At a robot's shoulder and elbow, wrist motion must pass from one chain to the next while the joint turns freely underneath. Each of these parts takes in one chain and drives another.
- Chains: 6.35 mm pitch, 3.3 mm rollers, plates 6 mm high, 7.9 mm over the pins. They run in planes at z 0.5 and 13.5.
- Both must see 20 teeth, to keep the links at 1 to 1.
- It turns on two 15 x 28 x 7 ball bearings, side by side from z 0 to 14, whose inner rings are clamped on a shaft.
- Between 28 mm diameter and the outer chain, fixed parts begin at z 16. Below z 0 a hub 24 mm across touches the inner ring.
- Pull: up to 222 N in each chain, in any two directions.
- Play between the two chains shows at the tool, so there must be none.
- 600 a year; indoors, greased chains.

Two separate sprockets would need a joint between them, and any slack there moves the tool. I make both rows of teeth on one body of C45, so there is nothing to work loose.

Each row is 2.8 mm wide and 43.9 mm over the tips. Between them the hub is 33 mm across: halfway between two pins the chain's plates come in to 20.3 x cos 9° - 3 = 17.05 mm radius, and so clear it by 0.55 mm. That leaves 2.5 mm of steel round the 28 mm bearings.

The bore takes both bearings from the outer end, with a light press. At the inner end a lip 0.9 mm thick, open to 25.5 mm, stops the outer ring without touching the inner one. The whole part ends at z 14.9, 1.1 mm short of its fixed neighbour.

The bearing seat and both rims are turned in one chucking, so that the teeth run true to the bearings. Each row is then milled from its own side.

The model, in CadQuery:

```python
"""Double idler. z runs from the arm's middle: the brief's z 0, where the bearings begin, is z 11.5 here."""

import math
import cadquery as cq

SNUG = 0.01
BEARING_6902 = (15, 28, 7)
CHAIN_P, ROLLER_D, SEAT_D, SEAT_ANGLE, TOOTH_W = 6.35, 3.3, 3.4, 130, 2.8
WRIST_TEETH = 20
INNER_LANE = 12
OUTER_LANE = 25
STACK_IN = 11.5


def polar(r, degrees):
    return (r * math.cos(math.radians(degrees)), r * math.sin(math.radians(degrees)))


def chamfered(points):
    """A profile of (diameter, z), with a chamfer at each corner that has a third number."""
    out = []
    for k, (d, z, *size) in enumerate(points):
        for near in (points[k - 1], points[(k + 1) % len(points)]) if size else ():
            step = size[0] / math.hypot((near[0] - d) / 2, near[1] - z)
            out.append((d + (near[0] - d) * step, z + (near[1] - z) * step))
        if not size:
            out.append((d, z))
    return out


def half_section(points):
    """The sketch that a turned piece is revolved from: (diameter, z) up the outside and down the bore."""
    return cq.Workplane("XZ").polyline([(d / 2, z) for d, z in chamfered(points)]).close()


def pitch_radius(teeth):
    return CHAIN_P / 2 / math.sin(math.pi / teeth)


def tip_d(teeth):
    return round(CHAIN_P * (0.6 + 1 / math.tan(math.pi / teeth)), 1)


def tooth_flank(teeth):
    """ISO 606, midway between its smallest and its largest gap: the flank's centre and radius, and where it leaves the roller's seat."""
    radius = ROLLER_D * (0.12 * (teeth + 2) + 0.008 * (teeth**2 + 180)) / 2
    roller, way = cq.Vector(pitch_radius(teeth), 0), cq.Vector(polar(1, 180 - (SEAT_ANGLE - 90 / teeth) / 2))
    return roller + way * (SEAT_D / 2 + radius), radius, roller + way * (SEAT_D / 2)


def tooth_gap(teeth):
    """Half of the gap on +x: root, end of the roller's seat, a point of the flank, and its tip."""
    (centre, flank, start), tip = tooth_flank(teeth), tip_d(teeth) / 2
    end = cq.Vector(polar(tip, math.degrees(math.atan2(centre.y, centre.x) - math.acos((tip**2 + centre.Length**2 - flank**2) / (2 * tip * centre.Length)))))
    return cq.Vector(pitch_radius(teeth) - SEAT_D / 2, 0), start, centre + ((start + end) * 0.5 - centre).normalized() * flank, end


def tooth_gaps(teeth, bottom, top):
    """All the gaps between the teeth, from one height to another."""
    root, start, middle, end = tooth_gap(teeth)
    other = lambda p: cq.Vector(p.x, -p.y)
    gap = (
        cq.Workplane("XY", origin=(0, 0, bottom))
        .moveTo(end.x, -end.y)
        .threePointArc(other(middle), other(start))
        .threePointArc(root, start)
        .threePointArc(middle, end)
        .lineTo(end.x * 1.1, end.y * 1.1)
        .lineTo(end.x * 1.1, -end.y * 1.1)
        .close()
        .extrude(top - bottom)
        .val()
    )
    return cq.Workplane("XY").polarArray(0, 0, 360, teeth).eachpoint(lambda loc: gap.moved(loc))


def tooth_row(teeth, z, below, above):
    """The rim that a row of teeth is cut from, between hubs of two diameters."""
    return [(below, z - TOOTH_W / 2), (tip_d(teeth), z - TOOTH_W / 2, 0.5), (tip_d(teeth), z + TOOTH_W / 2, 0.5), (above, z + TOOTH_W / 2)]


IDLER_HUB, IDLER_ENDS = 33, (INNER_LANE - TOOTH_W / 2, OUTER_LANE + TOOTH_W / 2)
IDLER_PROFILE = [*tooth_row(WRIST_TEETH, INNER_LANE, 25.5, IDLER_HUB), *tooth_row(WRIST_TEETH, OUTER_LANE, IDLER_HUB, IDLER_HUB)[:-1], (BEARING_6902[1] - SNUG, IDLER_ENDS[1], 0.4), (BEARING_6902[1] - SNUG, STACK_IN), (25.5, STACK_IN)]

# The gaps stay outside the hub, so one cut makes both rows of teeth.
result = (
    half_section(IDLER_PROFILE)
    .revolve(360, (0, 0, 0), (0, 1, 0))
    .cut(tooth_gaps(WRIST_TEETH, *IDLER_ENDS))
)
```
